The upper-arm rotation of a child's prosthesis is held by friction alone. We need the wearing sleeve between its two metal parts. Heights are from the sleeve's lower end, which rests on a lip.

- Outside: an aluminium clamp with a 16 mm bore. It is slit at the rear, and springs press each half inward with about 700 N.
- Inside: an aluminium spigot of 13.96 mm, chamfered by 0.4 mm at its lower end, that turns 80° each way. It has a groove 2.15 mm wide and 9.8 mm in diameter at its floor, its middle 2.8 mm up.
- Two 2 mm pins run front to back through clamp and groove, 6 mm to either side of the axis and 2.8 mm up.
- The thrust washer's lower face lies 6 mm up and must stay free.
- The joint should hold about 2.2 N m, and must move smoothly by hand.
- Yearly need: 20, plus spares.

To hold 2.2 N m on a 7 mm radius, two halves at 700 N need a friction coefficient of 2.2 / (2 × 700 × 0.007) = 0.22. Dry phenolic laminate on aluminium can be expected to give about that; it must be tested. Beside groove and chamfer some 3.35 mm of length bears, so the pressure is 700 / (14 × 3.35) = 15 MPa, little for this material in compression.

I turn it from rolled rod, whose plies run round the sleeve, to 16 mm outside and 14 mm inside. A slit of 1.5 mm, in line with the clamp's, lets the 1 mm wall close on the spigot as it wears. The pins move inward with the clamp, and stand only 6 - 1 - 4.9 = 0.1 mm off the groove's floor. The sleeve's fit on the spigot takes 0.02 mm of that, so a new sleeve is due before 0.08 mm has worn off the wall; after that the pins rub on the spigot and take the springs' force from the sleeve.

The length is 5.9 mm, which keeps the sleeve 0.1 mm below the thrust washer. Holes of 2.2 mm let the pins through with a little play. The pins also stop the sleeve from turning with the spigot, so it needs no key of its own.

The model, in FreeCAD:

```python
"""Turntable liner. The keeper pins pass through it and hold it against turning. Its lower end lies at z = 27; the rear is toward -x."""

import FreeCAD as App
import Part
from FreeCAD import Vector

ANCHOR_Z = 33.5
SPIGOT_D = 14
SPIGOT_END = 27
TURN_WASHER_T = 0.5
LINER_D = 16
LINER_SLIT = 1.5
BLOCK_TOP = ANCHOR_Z - TURN_WASHER_T
KEEPER_Z = 29.8
KEEPER_Y = 6
KEEPER_X = -9
KEEPER_L = 18
KEEPER_MOUTH = 2.2
PLAY = 0.1


def keeper_holes(shape, x, d, length):
    """Cuts a hole along each keeper pin, from x on."""
    for y in (-KEEPER_Y, KEEPER_Y):
        shape = shape.cut(Part.makeCylinder(d / 2, length, Vector(x, y, KEEPER_Z), Vector(1, 0, 0)))
    return shape


height = BLOCK_TOP - PLAY - SPIGOT_END
base = Vector(0, 0, SPIGOT_END)
liner = Part.makeCylinder(LINER_D / 2, height, base)
liner = liner.cut(Part.makeCylinder(SPIGOT_D / 2, height, base))
liner = liner.cut(Part.makeBox(LINER_D, LINER_SLIT, height, Vector(-LINER_D, -LINER_SLIT / 2, SPIGOT_END)))
liner = keeper_holes(liner, KEEPER_X, KEEPER_MOUTH, KEEPER_L)

result = liner
Part.show(result)
```
